We need the rolling surface for one half of a vibrating trench roller's drum, 1,600 a year.

Datum: the machine's centre plane, with the axle square to it.
- Forged pads of 42CrMo4 are welded on in three rings, centred 58, 168 and 278 mm from the datum. They are 60 mm wide at the foot and shaped for a drum of 243 mm radius.
- A disc, to be cut to suit your bore, is welded in near the outer end. A separate extension begins at 316 mm.
- Fixed covers reach 18.9 mm from the datum. Nuts on them reach 25.9 mm, out to 228 mm radius; the next ones begin at 263 mm.

The half carries 4 kN of weight and 19 kN of vibrating force at 42 Hz, on clay and stones. People handle the rims during assembly.

The pads fix the outside at 486 mm diameter. What remains is how to make the ring, and how thick.

I cut a strip of S355, roll it and weld the seam. A casting or a ring turned from solid would cost far more for a plain cylinder, and S355 takes the pad welds well. The pads' 42CrMo4 hardens and can crack beside the weld, so the joint must be preheated to 250 to 300 °C and cooled slowly.

The wall is 12.7 mm. That leaves a bore radius of 230.3 mm, 2.3 mm outside the fixed nuts. The next plate, 15.9 mm, would bring the bore to 227.1 mm and strike them. So this is the most wear reserve that fits. But a rolled ring is never truly round, and a weld bead can stand 2 mm into the bore, which would use up nearly all of the 2.3 mm. The seam must be ground flush inside, and the bore radius must nowhere be under 229 mm; that keeps 1 mm to the nuts. The stiffness of the free inner rim over stones is to be tested.

The ring runs from 23 to 315 mm, so it is 292 mm wide. It clears the fixed covers by 4.1 mm and the extension by 1 mm. All four rim edges are broken by 0.4 mm for the hands that lift its 43 kg. Breaking only the outer two would leave both bore edges sharp, and fingers grip those too.

The part in OpenSCAD (millimetres):

```openscad
// Drum shell. z runs outward along the axle; z = 0 is the inner rim, 23 mm from the machine's centre plane.

$fn = 360;

T13 = 12.7;
EDGE_BREAK = 0.4;  // on all four rim edges, outside and in the bore
DRUM_R = 243;
DRUM_FROM = 23;
DRUM_TO = 315;
wide = DRUM_TO - DRUM_FROM;

module shell() {
    rotate_extrude()
        translate([DRUM_R - T13, 0])
            polygon([
                [EDGE_BREAK, 0],
                [T13 - EDGE_BREAK, 0],
                [T13, EDGE_BREAK],
                [T13, wide - EDGE_BREAK],
                [T13 - EDGE_BREAK, wide],
                [EDGE_BREAK, wide],
                [0, wide - EDGE_BREAK],
                [0, EDGE_BREAK]
            ]);
}

shell();
```
